The plastic side shells of a robot's cold box have no screws on the outside. Two of these parts tie each shell's lower edge to the box's floor plate.

- Datum: the axis of an M4 nut in the floor plate, at the plate's top.
- The shell is ASA, 3 mm thick. Its inner face stands 15 mm outward from the datum at floor level and leans inward by 0.6° as it rises.
- Nothing may show on the shell's outside, by hole or by sink mark.
- Someone pulling on a shell puts 200 N on it, so each part takes 100 N outward, about 18 mm above the floor.
- The insulation leaves a pocket 40 mm high, 46 mm long and 10 mm inward from the datum. It covers the nut from above, and lifts out of the box once the cooler's cold side is unscrewed and taken out.
- The shell must come off again with a screwdriver or key. Some condensation is possible.
- 4,000 a year.

Nothing may show outside, so the part is bonded to the shell and screwed to the floor. A small angle does both. It is cut and bent from 2 mm steel S235 and zinc-plated against condensation.

The upright is 40 mm long and 36 high, and leans by the shell's 0.6°. It therefore lies flat against the shell, with an even 0.1 mm for adhesive. The large face keeps the bond's stress low: 100 N on about 1,300 mm² is under 0.1 MPa.

The foot has a 4.5 mm hole for the M4 screw and ends 7 mm inward of it, inside the pocket. The screw is reached from above, with the insulation lifted out. With both lugs unscrewed, the shell's lower edge is free, and the lugs stay on it.

The pull bends the foot with 100 N × 18 mm. Through the hole 35.5 mm of width are left, and the stress is 1,800 / 23.7 = 76 MPa, about a third of the steel's yield.

CAD program (OpenSCAD, mm):

```openscad
// Shell lug.

$fn = 96;

WALL = 3;
DRAFT = 0.6;
GLUE_GAP = 0.1;
CORNER_X = 150;
CORNER_R = 75;
CLEAR_4 = 4.5;  // clearance hole for an M4 screw
LUG_T = 2;
LUG_W = 40;
LUG_H = 36;
LUG_SCREW_X = 207;
LEAN = tan(DRAFT);
eps = 0.01;

h = LUG_T / 2;
x = CORNER_X + CORNER_R - WALL - GLUE_GAP - LUG_SCREW_X - h;

// Points of an arc round c, from angle a to angle b.
function arc(c, r, a, b, n = $fn / 4) =
    [for (i = [0 : n]) let (w = a + (b - a) * i / n) c + r * [cos(w), sin(w)]];

// The section of a sheet t thick with one bend: its middle line runs from
// start, level to corner, then up to end; r is the inside radius of the bend.
module strip(start, corner, end, t, r) {
    tilt = atan2(corner.x - end.x, end.y - corner.y);
    across = [cos(tilt), sin(tilt)] * t / 2;
    m = r + t / 2;
    centre = corner + [-m * (1 + sin(tilt)) / cos(tilt), m];
    polygon(concat(
        [start - [0, t / 2]],
        arc(centre, r + t, -90, tilt),
        [end + across, end - across],
        arc(centre, r, tilt, -90),
        [start + [0, t / 2]]
    ));
}

difference() {
    rotate([90, 0, 0])
        linear_extrude(LUG_W, center = true)
            strip([-7, h], [x, h], [x - LUG_H * LEAN, LUG_H], LUG_T, LUG_T);
    translate([0, 0, -eps])
        cylinder(d = CLEAR_4, h = LUG_T + 2 * eps);
}
```
